For the raised load pattern of a lifting table we need a hook-shaped rail. Coordinates are from the table's middle, y along its length.

The rail's centre line starts 20 mm to the right of the long axis at the table's near end. It follows a radius of 240 mm round (0, −460), then leaves on a tangent toward the middle, leaning 31.4 degrees from the long axis. There it must stop before a straight bar that leans the other way by the same angle. The bar's near edge runs parallel to a line through the origin, 121 mm from it. Leave a visible gap of at least 5 mm.

Rails 22 mm wide run on both sides, with centres 55 mm away. The 4 mm table top is drilled 5.5 mm at (49.9, −694.8) and (126.5, −206.8).

The load lies 15 mm above the table top and may put 1,000 N on this rail. Its upper face must be closed. 100 a year.

An arc with a straight tail, flat on both faces, is a profile to cut rather than to bend. I take 15 mm 5052-H32 plate, so its thickness sets the load height, and laser-cut the outline.

The width of 22 mm matches the rails beside it and leaves even gaps of 33 mm.

The tail is 241 mm long and cut square. Its end lies on the centre line 135 mm from the line through the table's middle. Because the two directions cross at 63 degrees, one corner comes closer, to 130 mm, which still leaves 9 mm to the bar.

Two M5 screws from below hold it, one near the start of the arc and one 150 mm along the tail. The load presses the rail down, so they only locate it. The threads are 9.5 mm deep and the drill's point stops 1.8 mm under the top. Edges are broken and the rail is powder coated.

The part in OpenSCAD (millimetres):

```openscad
// Middle branch.

$fn = 96;

LOBE_Y = 460;
STRIPE_R = 240;
STRIPE_W = 22;
STRIPE_T = 15;
STRIPE_GAP = 20;
CROSSING = asin(STRIPE_R / LOBE_Y);  // of the straight runs against the long axis
BRANCH_STOP = 135;
STRIPE_SCREW_ANGLE = 12;
STRIPE_SCREW_RUN = 150;
STRIPE_SCREW = 5;
PITCH = 0.8;
RUN_OUT = 3;  // pitches of drilled hole under a blind thread
STRIPE_THREAD = 9.5;
ARC_STEPS = 180;
eps = 0.01;

// A blind thread going up from z = 0, with the tap drill's run-out and point.
module tapped(size, depth) {
    core = (size - PITCH) / 2;
    deep = depth + RUN_OUT * PITCH;
    rotate_extrude()
        polygon([
            [0, -eps],
            [size / 2, -eps],
            [size / 2, depth],
            [core, depth],
            [core, deep],
            [0, deep + core / tan(59)]
        ]);
}

// A point of the near lobe, by its angle from the table's end.
function on_lobe(radius, angle) =
    [radius * sin(angle), -LOBE_Y - radius * cos(angle)];

// A point of the straight that leaves the near lobe.
function on_run(radius, run) =
    on_lobe(radius, 90 + CROSSING) + [-sin(CROSSING), cos(CROSSING)] * run;

function lobe_screws(radius) =
    [on_lobe(radius, STRIPE_SCREW_ANGLE), on_run(radius, STRIPE_SCREW_RUN)];

// From the gap at the table's end round the near lobe to the straight.
function lobe_arc(radius) =
    let (start = asin(STRIPE_GAP / radius), end = 90 + CROSSING)
    [for (i = [0:ARC_STEPS]) on_lobe(radius, start + (end - start) * i / ARC_STEPS)];

function reversed(points) = [for (i = [len(points) - 1:-1:0]) points[i]];

// A rail round the right of the near lobe, the arc about (0, -LOBE_Y), with a straight tail that ends short of the bar.
module branch(radius) {
    run = (radius * cos(2 * CROSSING) + STRIPE_R - BRANCH_STOP) / sin(2 * CROSSING);
    inner = radius - STRIPE_W / 2;
    outer = radius + STRIPE_W / 2;
    difference() {
        linear_extrude(height = STRIPE_T)
            polygon(concat(
                lobe_arc(outer),
                [on_run(outer, run), on_run(inner, run)],
                reversed(lobe_arc(inner))
            ));
        for (p = lobe_screws(radius))
            translate(p)
                tapped(STRIPE_SCREW, STRIPE_THREAD);
    }
}

branch(STRIPE_R);
```
